This housing joins a robot's last two axes, which cross at right angles. It swings ±120° in a fork and holds the last motor. Datum: the crossing point.

- Fork: 78 mm between its faces, with 43 mm free behind the hinge.
- Right: reducer output face at 28.5 mm, 44 mm pilot, eleven M3 on a 31.5 mm circle, one 3 mm dowel; 37 N m peak. Round that face the reducer's fixed housing, 52 mm in diameter, reaches in to 31 mm.
- Left: ball bearing 40 × 52 × 7 mm, outer ring fixed, inner end at 30.5 mm. Two cables enter through it.
- Front: the last drive unit seats at 71 mm, with a 53 mm spigot and eight M3 on a 59 mm circle.
- Zero: a 3 mm pin enters the left face 30 mm above the hinge, and a gauge's 5 mm key enters the front face at its lower edge.
- Underneath: an M3 × 6 screw closes a hole in the throat, 22 mm in front of the hinge and 8 mm left of the middle.
- The last drive unit's motor reaches back to 17 mm behind the hinge. Its body is 40 mm across the flats and 43 mm over its bevelled corners, with a 32 mm encoder at its end. Its flange is 52 mm over the corners.
- The tool load is 6 kg, and every gram here loads all the other joints.
- 300 a year, for a dusty workshop.

The motor fills the middle, so the part is a barrel across the fork with a nose toward the tool. I cast it in A356 in sand round one core and mill it from three sides. The M3 hole in the throat is drilled and tapped from a fourth, underneath. The barrel is 76 mm wide, 1 mm clear of each prong, and has a 36 mm radius. A waist round it takes out weight.

The nose has a 34 mm radius, which leaves metal outside the 53 mm bore for the eight M3 threads. A cast core can shift, so I bore a 35 mm passage from the front for the encoder instead of trusting the core.

The reducer bolts to a 4.5 mm floor. Its screws go in from the left, through the bearing's bore, before the motor is fitted. Eleven M3 at about 3 kN hold 11 × 3000 × 0.15 × 0.0158 = 78 N m by friction, twice the peak. The same opening later takes the cables.

The part in FreeCAD (millimetres):

```python
"""Wrist body. The origin is the crossing point; X points to the tool, Y up, and Z along the hinge to the right."""

import math
import FreeCAD as App
import Part
from FreeCAD import Vector

WRIST_R, WRIST_HALF, WRIST_WAIST, WRIST_NOSE, WRIST_NOSE_R = 36, 38, (-8, 15, 7), 71, 34  # waist: middle, half width, depth; the nose
WRIST_BOSS = (22, -32.5, WRIST_WAIST[0])  # of the screw in its throat

X, Y, Z = Vector(1, 0, 0), Vector(0, 1, 0), Vector(0, 0, 1)


def chained(bends):
    """A closed outline of arcs (start, middle, end) and corners (middle None), with straight lines between them."""
    edges = []
    for (a, mid, b), following in zip(bends, bends[1:] + bends[:1]):
        if mid is not None:
            edges.append(Part.Arc(a, mid, b).toShape())
        edges.append(Part.LineSegment(b, following[0]).toShape())
    return Part.Wire(edges)


def cornered(corners):
    """The polygon through corners (x, z, radius), rounded at each."""
    points, bends = [Vector(c[0], 0, c[1]) for c in corners], []
    for k, (p, (_, _, r)) in enumerate(zip(points, corners)):
        if not r:
            bends.append((p, None, p))
            continue
        a = (points[k - 1] - p).normalize()
        b = (points[(k + 1) % len(points)] - p).normalize()
        half = a.getAngle(b) / 2
        bends.append((p + a * (r / math.tan(half)), p + (a + b).normalize() * (r / math.sin(half) - r), p + b * (r / math.tan(half))))
    return chained(bends)


def rod(d, z0, z1):
    return Part.makeCylinder(d / 2, z1 - z0, Vector(0, 0, z0), Z)


def lathed(profile, place=App.Placement()):
    """The profile (r, z) or (r, z, radius) revolved about the Z axis of its place."""
    face = Part.Face(cornered([(*p, 0)[:3] for p in profile]))
    solid = face.revolve(Vector(0, 0, 0), Z, 360)
    return solid.transformed(place.toMatrix())


def along_x(x):
    return App.Placement(Vector(x, 0, 0), App.Rotation(Y, 90))


def wrist_skin():
    middle, half, depth = WRIST_WAIST
    end = WRIST_HALF
    barrel = lathed([(0, -end), (WRIST_R, -end), (WRIST_R, middle - half, 10), (WRIST_R - depth - 1.5, middle, 11), (WRIST_R, middle + half, 10), (WRIST_R, end), (0, end)])
    nose = lathed([(0, 8), (26, 8), (31.5, 26, 20), (WRIST_NOSE_R, 52, 60), (WRIST_NOSE_R, WRIST_NOSE), (0, WRIST_NOSE)], along_x(0))
    boss = Part.makeCone(3.5, 3.5 + 8 * math.tan(math.radians(8)), 8, Vector(*WRIST_BOSS), Y)
    return barrel.fuse(nose).fuse(boss).removeSplitter()


PITCH = 0.5  # M3
CLEAR = 3.4  # M3
LEAD_IN, TIGHT = 0.5, 0.02  # chamfer of a fit; what comes off a bearing's seat in aluminium and is added to a link's dowel hole


def circle_of(pcd, count, start=0):
    return at_angles(pcd, [start + k * 360 / count for k in range(count)])


def at_angles(pcd, angles):
    return [(pcd / 2 * math.cos(math.radians(a)), pcd / 2 * math.sin(math.radians(a))) for a in angles]


def blind_hole(place, d, depth, core, floor):
    """A blind hole is drilled deeper than it is tapped or reamed: core is the drill's radius, floor its depth."""
    r = d / 2
    return lathed([(0, 0.5), (r, 0.5), (r, -depth), (core, -depth), (core, -floor), (0, -floor - 0.6 * core)], place)


def seat(place, steps, fits=(), over=6):
    """A stepped bore: (diameter, depth) from the face inward, with a lead-in at each of its fits."""
    profile, top = [(0, over)], over  # over: stock above the face
    for k, (d, depth) in enumerate(steps):
        edge = top if k else 0
        if d in fits:
            if top != edge:
                profile.append((d / 2 + LEAD_IN, top))
            profile += [(d / 2 + LEAD_IN, edge), (d / 2, edge - LEAD_IN)]
        else:
            profile.append((d / 2, top))
        top = -depth
        profile.append((d / 2, top))
    return lathed([*profile, (0, top)], place)


def key_slot(y0, y1, depth):
    """Takes the 5 mm key of the gauge that sets an axis to zero."""
    slot = Part.makeBox(depth + 1, y1 - y0, 5, Vector(WRIST_NOSE - depth, y0, -2.5))
    corners = [e for e in slot.Edges if e.BoundBox.XLength > depth and e.CenterOfMass.y > y1 - 0.1]
    return slot.makeFillet(2.45, corners)


# The strain wave units of both axes
GEAR_NOSE = 52
GEAR_SCREWS = (59, 8, 22.5)  # circle, count, first angle
GEAR_OUTPUT = (44, 31.5, [30 * k for k in range(1, 12)])  # diameter, circle, angles
GEAR_DOWEL = (0, 3)  # clocks the link on the output: angle on that circle, diameter
SERVO_LENGTH, SERVO_ENCODER = 86, 32

J5_FACE = 28.5
J5_BEARING = (40, 52, 7)
J5_BORE = J5_BEARING[1] - TIGHT
J5_ZERO = at_angles(60, [90])

WRIST_HUB, WRIST_ROOM, WRIST_BORE = 24, 49, 53
WRIST_RIGHT = App.Placement(Vector(0, 0, WRIST_HALF), App.Rotation())
WRIST_LEFT = App.Placement(Vector(0, 0, -WRIST_HALF), App.Rotation(X, 180))
WRIST_FRONT = along_x(WRIST_NOSE)


def wrist_core():
    core = Part.makeCylinder((WRIST_ROOM - 1) / 2, WRIST_NOSE + 4, Vector(0, 0, 0), X)
    core = core.fuse(rod(WRIST_ROOM, -25, 25))
    core = core.cut(rod(56, WRIST_HUB - 1.5, 40))
    return core.fuse([rod(20, 20, 42), rod(J5_BEARING[1] - 6, -42, -20)]).removeSplitter()


seats = [
    seat(WRIST_RIGHT, [(GEAR_NOSE + 2, 7.5), (GEAR_OUTPUT[0], WRIST_HALF - J5_FACE), (24, 16.5)], (GEAR_OUTPUT[0],)),
    rod(40, WRIST_HUB - 2, WRIST_HUB),  # a round face for screw heads, cut from behind through a bore
    seat(WRIST_LEFT, [(J5_BORE, J5_BEARING[2] + 0.5)], (J5_BORE,)),
    seat(WRIST_FRONT, [(WRIST_BORE, 13)], (WRIST_BORE,)),
]

holes = []
for x, y in at_angles(GEAR_OUTPUT[1], GEAR_OUTPUT[2]):
    holes.append(rod(CLEAR, WRIST_HUB - 0.5, J5_FACE + 0.5).translated(Vector(x, y, 0)))
for x, y in at_angles(GEAR_OUTPUT[1], GEAR_DOWEL[:1]):
    holes.append(rod(GEAR_DOWEL[1] + TIGHT, WRIST_HUB - 0.5, J5_FACE + 0.5).translated(Vector(x, y, 0)))
for x, y in J5_ZERO:
    place = App.Placement(Vector(x, y, -WRIST_HALF), App.Rotation(X, 180))
    holes.append(blind_hole(place, 3, 4, 1.4, 4.6))
for x, y in circle_of(*GEAR_SCREWS):
    place = WRIST_FRONT * App.Placement(Vector(x, y, 0), App.Rotation())
    holes.append(blind_hole(place, 3, 8.5, 1.5 - PITCH / 2, 8.5 + 2 * PITCH))

# cut, so that the motor clears wherever the core lay
room_depth = SERVO_LENGTH + 3.5
holes.append(Part.makeCylinder((SERVO_ENCODER + 3) / 2, room_depth + 0.5, Vector(WRIST_NOSE - room_depth, 0, 0), X))
holes.append(key_slot(-42, -30, 5))
holes.append(Part.makeCylinder(1.5, 12.5, Vector(WRIST_BOSS[0], WRIST_BOSS[1] - 0.5, WRIST_BOSS[2]), Y))

part = wrist_skin().cut(wrist_core())
part = part.cut(seats)
part = part.cut(holes)

result = part.removeSplitter()
Part.show(result)
```
